This contact joins the end of an AA cell to a wire in a toy's battery box. 40,000 are needed a year.

Datum: on the box's floor, midway between two pegs; x points along the cell, away from its end.
1. The pegs are 1.6 mm square, 1.4 high, at y ±2. The contact is pushed onto them and must stay.
2. The cell's end lies at x -4.5, its axis 9.45 above the floor. The cell is up to 14.5 in diameter and passes over the pegs.
3. A wall stands at x -7.0.
4. In one of the two places, shoulders 6.8 apart run from x -3.3 back to the wall. The contact must reach the cell between them. They stop a cell that is put in backwards, and its flat end must not touch the contact.
5. It presses a cell of normal length with about 5 N and carries 1.5 A.
6. A wire is soldered to it.

A spring, a conductor and a fastening are wanted, with only 2.5 mm behind the cell. One stamped and bent strip does all three. Stainless spring steel 301, 0.3 thick, gives the spring; nickel plating helps the solder and the contact.

The leaf is 6 wide, to pass the 6.8 gap. It is about 9.45 long to the touching point, and the foot flexes with it, because only the pegs hold it down, 5.6 from the bend. The stiffness is therefore 3 x 193,000 x 0.0135 / (9.45² x (9.45 + 5.6)), or about 5.8 N/mm. When free, the leaf stands 0.9 mm further forward than in the fitted shape drawn here, so it presses with about 5.2 N. At the root that gives about 550 MPa, which suits hard-rolled spring strip. A strip 0.25 thick would press with only about 3 N. It couldn't stand 1.5 mm forward to make that up: its tip would catch the cell, and a cell put in backwards would touch it. The tip bends away by 35 degrees, so a cell slides in without catching.

The foot lies under the cell, where there is room. It widens to 9 only beyond the shoulders. Each hole is 0.24 smaller than its peg, with diagonal slits that leave four teeth to bite the plastic.

CAD program (CadQuery, mm):

```python
"""End contact, in its fitted shape. z = 0 is the floor; x = 0 is where the foot meets its bend, at x -5.6 from the brief's datum."""

import math
import cadquery as cq

PITCH = 20
PLAY = 0.05  # the box's outer face lies this far inside its 20 mm of height
WALL = 1.5
CEILING = PITCH - PLAY - WALL  # the brief's floor: these heights are of the box turned over
AA_Z = 9
STRIP, BEND_R, LEAF_WIDE, LEAF_TIP = 0.3, 1, 6, 2.5  # thickness, inner radius of the bends, width, length of the tip; about 5.8 N/mm
LEAF_LEAN = 15
LEAF_FLARE = 35
FOOT_WIDE = 9
FOOT_NECK = 2.7
FOOT_LONG = 8.5
PEG_X = 5.6
PEG_Y = 2
PEG = 1.6
BITE, SLIT = 0.24, (3.2, 0.4)  # four teeth in each hole bite its peg


def polar(centre, distance, angle):
    """The point at a distance and an angle in degrees from centre."""
    a = math.radians(angle)
    return centre[0] + distance * math.cos(a), centre[1] + distance * math.sin(a)


def leaf_path():
    """The centres of a contact's two bends, from the heel."""
    r, lean = BEND_R + STRIP / 2, math.radians(LEAF_LEAN)
    heel = (0, STRIP / 2 + r)
    long = (CEILING - AA_Z - heel[1] - 2 * r * math.sin(lean)) / math.cos(lean)
    return heel, polar(polar(heel, 2 * r, 180 - LEAF_LEAN), long, 90 - LEAF_LEAN)


def peg_hole():
    """A push-on hole: slits at its corners leave four sprung teeth."""
    hole = cq.Workplane("XY").rect(PEG - BITE, PEG - BITE).extrude(STRIP)
    for turn in (45, -45):
        slit = cq.Workplane("XY").rect(*SLIT).extrude(STRIP)
        hole = hole.union(slit.rotate((0, 0, 0), (0, 0, 1), turn))
    return hole


heel, crest = leaf_path()
outer = BEND_R + STRIP
root = 180 - LEAF_LEAN  # where the leaf leaves the heel's bend
middle = (root + 270) / 2
flare = (LEAF_FLARE - LEAF_LEAN) / 2

strip = (
    cq.Workplane("XZ")
    .moveTo(FOOT_LONG / 2, 0)
    .lineTo(0, 0)
    .threePointArc(polar(heel, outer, middle), polar(heel, outer, root))
    .lineTo(*polar(crest, BEND_R, -LEAF_LEAN))
    .threePointArc(polar(crest, BEND_R, flare), polar(crest, BEND_R, LEAF_FLARE))
    .lineTo(*polar(polar(crest, BEND_R, LEAF_FLARE), LEAF_TIP, 90 + LEAF_FLARE))
    .lineTo(*polar(polar(crest, outer, LEAF_FLARE), LEAF_TIP, 90 + LEAF_FLARE))
    .lineTo(*polar(crest, outer, LEAF_FLARE))
    .threePointArc(polar(crest, outer, flare), polar(crest, outer, -LEAF_LEAN))
    .lineTo(*polar(heel, BEND_R, root))
    .threePointArc(polar(heel, BEND_R, middle), (0, STRIP))
    .lineTo(FOOT_LONG / 2, STRIP)
    .close()
    .extrude(LEAF_WIDE / 2, both=True)
)

foot = (
    cq.Workplane("XY")
    .center((FOOT_NECK + FOOT_LONG) / 2, 0)
    .rect(FOOT_LONG - FOOT_NECK, FOOT_WIDE)
    .extrude(STRIP)
    .edges("|Z")
    .fillet(2 * STRIP)
)
strip = strip.union(foot)

for s in (1, -1):
    strip = strip.cut(peg_hole().translate((PEG_X, s * PEG_Y, 0)))

result = strip
```
